- Drives the sonar lifter of a survey boat, up and down, about four turns each way.
- Datum: the shaft's axis, and the flank of the moving fin, which is square to it.
- Rack: stainless, module 2, 20° pressure angle, 16 mm wide, lying against the flank. Its pitch line is 20.3 mm from the axis, which includes 0.3 mm of play.
- Shaft: 14 mm, with a 5 mm key, from a gearmotor.
- Room: a hood 48 mm across inside, whose floor is 33.5 mm from the flank. A hole in it for a hex key lies 25 mm from the flank.
- Load: 660 N at the teeth at most.
- It runs wet, in salt water, without regular grease.
- 40 a year.

Stainless teeth on a stainless rack would tend to gall when they run wet and ungreased. Phosphor bronze does not, and it stands salt water. The blank is turned, the teeth are hobbed and the keyway broached.

The rack's position asks for a 40 mm pitch diameter, so 20 teeth of module 2. That is enough to avoid undercut. The outside is 44 mm, 2 mm clear of the hood.

The toothed part is 17 mm wide and starts 1 mm off the fin, so 15 mm of it meets the rack. Tooth bending is 660 / (15 × 2 × 0.32) = 69 MPa.

A 30 mm hub brings the length to 31 mm and gives the key more hold. An M5 set screw in the hub presses on the key, in line with the hood's hole.

The model, in build123d:

```python
"""Pinion. The shaft's axis is z; z = 0 is the toothed end, 1 mm off the fin's flank, and z leads away from the fin."""

import math
from build123d import *

MODULE = 2
TEETH = 20
PINION_W = 17
PINION_L = 31
PINION_HUB = 30
KEYWAY = (9.3, 5)
OUTPUT_D = 14
SET_SCREW_IN = 7
X = Vector(1, 0, 0)
Z = Vector(0, 0, 1)
DOWN = (Align.CENTER, Align.CENTER, Align.MAX)


def at(point, z_dir=Z, x_dir=None):
    """The place at point whose z axis looks along z_dir."""
    return Plane(Vector(point), x_dir=x_dir, z_dir=z_dir).location


def half_section(*points):
    """The (radius, z) outline of a round piece."""
    with BuildSketch(Plane.XZ) as section:
        Polygon(*points, align=None)
    return section.sketch


def bore(d, depth, places, above=1):
    """Holes in the piece that is being built, down each place's z axis."""
    with Locations([place * Pos(0, 0, above) for place in places]):
        Cylinder(d / 2, depth + above, align=DOWN, mode=Mode.SUBTRACT)


def around(radius, z, count=4, start=45):
    """Places on a cylinder, looking outward."""
    return [Rot(0, 0, start + 360 * k / count) * at((radius, 0, z), X) for k in range(count)]


def pinion_blank():
    tip, hub, hole = MODULE * (TEETH / 2 + 1), PINION_HUB / 2, OUTPUT_D / 2
    with BuildPart() as blank:
        revolve(half_section((hole, 0), (tip, 0), (tip, PINION_W), (hub, PINION_W), (hub, PINION_L - 0.5), (hub - 0.5, PINION_L), (hole + 0.5, PINION_L), (hole, PINION_L - 0.5)), Axis.Z)
    return blank.part


pitch_r = MODULE * TEETH / 2
base, root = pitch_r * math.cos(math.radians(20)), pitch_r - 1.25 * MODULE
roll = lambda r: math.sqrt(max((r / base) ** 2 - 1, 0)) - math.acos(min(base / r, 1))
flank = [Vector(r, 0).rotate(Axis.Z, math.degrees(math.pi / 2 / TEETH + 0.06 / pitch_r + roll(r) - roll(pitch_r))) for r in (root, base, base + 0.4, pitch_r, pitch_r + 1, pitch_r + MODULE + 0.3)]
with BuildSketch() as gap:
    with BuildLine():
        Polyline((root, 0), *flank[:2])
        Spline(flank[1:])
        Line(flank[-1], (flank[-1].X + 1, 0))
        mirror(about=Plane.XZ)
    make_face()
with BuildPart() as pinion:
    add(pinion_blank())
    with BuildSketch():
        with PolarLocations(0, TEETH, 180 / TEETH):
            add(gap.sketch)
    extrude(amount=PINION_W, mode=Mode.SUBTRACT)
    Box(*KEYWAY, PINION_L, align=(Align.MIN, Align.CENTER, Align.MIN), mode=Mode.SUBTRACT)  # keyway to DIN 6885
    bore(5, 9, around(PINION_HUB / 2, PINION_L - SET_SCREW_IN, 1, 0))

result = pinion.part
```
